On each front shoulder of a spraying drone, a satellite antenna needs a firm footing above a ribbed nylon cheek with a thin skin. Measure from the hinge pin's axis, in mm, outboard and forward positive.

- Two M5 button screws already pass down through the cheek into a metal fitting, at (-19.6, 2.2) and (-34.2, 35.1). Each runs in a steel sleeve, 8 across, that stands on the fitting and ends flush with the cheek's top.
- Antenna mast: M8 stud at (-18.7, 22.3) with a 15 foot above and a thin nut below, where the cheek is hollow, 6.5 deep from its top. The antenna weighs 25 g, and its top is 109 above the foot.
- The pin's head, 13 across, stands 2.5 above the cheek.
- The cheek reaches 24 outboard, 60 forward and 48 aft. The body's side wall runs 42 inboard, and slopes farther inboard from 14 forward.
- Vibration, hose water and chemicals.
- 6,000 a year, half of them left-handed.

The mast stands between two screws that run in steel sleeves and end in metal, so a flat plate clamped between their heads and the sleeves can carry it and leave the nylon skin unloaded. 

It is lasered from 5052-H32 sheet, 3.04 mm thick, and anodised against spray. There are no bends, so the left and right plates are one part, turned over.

The outline follows the cheek and stops at least 1.5 mm short of the body's wall, with 4 mm corner radii. That gives the mast a broad base against sway without overhanging anything. The screw holes are 5.5 mm and the mast's is 8.4 mm. A 14 mm hole clears the hinge pin's head by 0.5 mm all round, so the pin can be drawn while plate and antenna stay in place.

The part in build123d (millimetres):

```python
"""Wing plate, drawn for the left side.

The hinge pin's axis is at x = 199, y = -190. Outboard is +x, forward is -y, and the underside is z = 0.
"""

from collections import namedtuple
from functools import cache
from math import cos, radians, sin
from build123d import *

CLEAR = {2.9: 3.2, 3: 3.4, 3.5: 3.9, 4: 4.5, 5: 5.5, 6: 6.6}
End = namedtuple("End", "way y z")
FRONT = End(-1, -190, 596)
HINGE_X = 199
HINGE_V = 28
ARM_SWEEP = 24
STUB_BOLTS = [(-17, 18), (-17, -18)]
MAST_AT, WING_PLATE_T = (-8, 0), 3.04
SIDE = 157
WING_FACE = 24
WING_BACK_V = -27.5
SHOULDER = (SIDE, -204)


def on_arm(end, u, v):
    """Where a point of a left arm lies in plan."""
    c, s = cos(radians(ARM_SWEEP)), sin(radians(ARM_SWEEP))
    return HINGE_X + u * c + (v - HINGE_V) * s, end.y + end.way * (u * s - (v - HINGE_V) * c)


def wing_corners(end):
    """A wing in plan: far root, far corner, the two corners at the hinge, near root."""
    return [(132, on_arm(end, WING_FACE, WING_BACK_V)[1] - 9 * end.way), on_arm(end, WING_FACE, WING_BACK_V),
            on_arm(end, WING_FACE, 32), on_arm(end, 8, 46), (SIDE - 3, end.y - 48 * end.way), (132, end.y - 48 * end.way)]


def plate_corners():
    (_, _), far, near, tip, root, _ = wing_corners(FRONT)
    return [(146.5, far[1] + 7), far, near, tip, (SIDE + 1.5, root[1] - 2.5), (SIDE + 1.5, SHOULDER[1])]


@cache
def make_wing_plate():
    with BuildPart() as p:
        with BuildSketch():
            Polygon(*plate_corners(), align=None)
            fillet(vertices(), 4)
            with Locations(*(on_arm(FRONT, *b) for b in STUB_BOLTS)):
                Circle(CLEAR[5] / 2, mode=Mode.SUBTRACT)
            with Locations(on_arm(FRONT, *MAST_AT)):
                Circle(4.2, mode=Mode.SUBTRACT)
            with Locations((HINGE_X, FRONT.y)):
                Circle(7, mode=Mode.SUBTRACT)
        extrude(amount=WING_PLATE_T)
    return p.part


result = make_wing_plate()
```
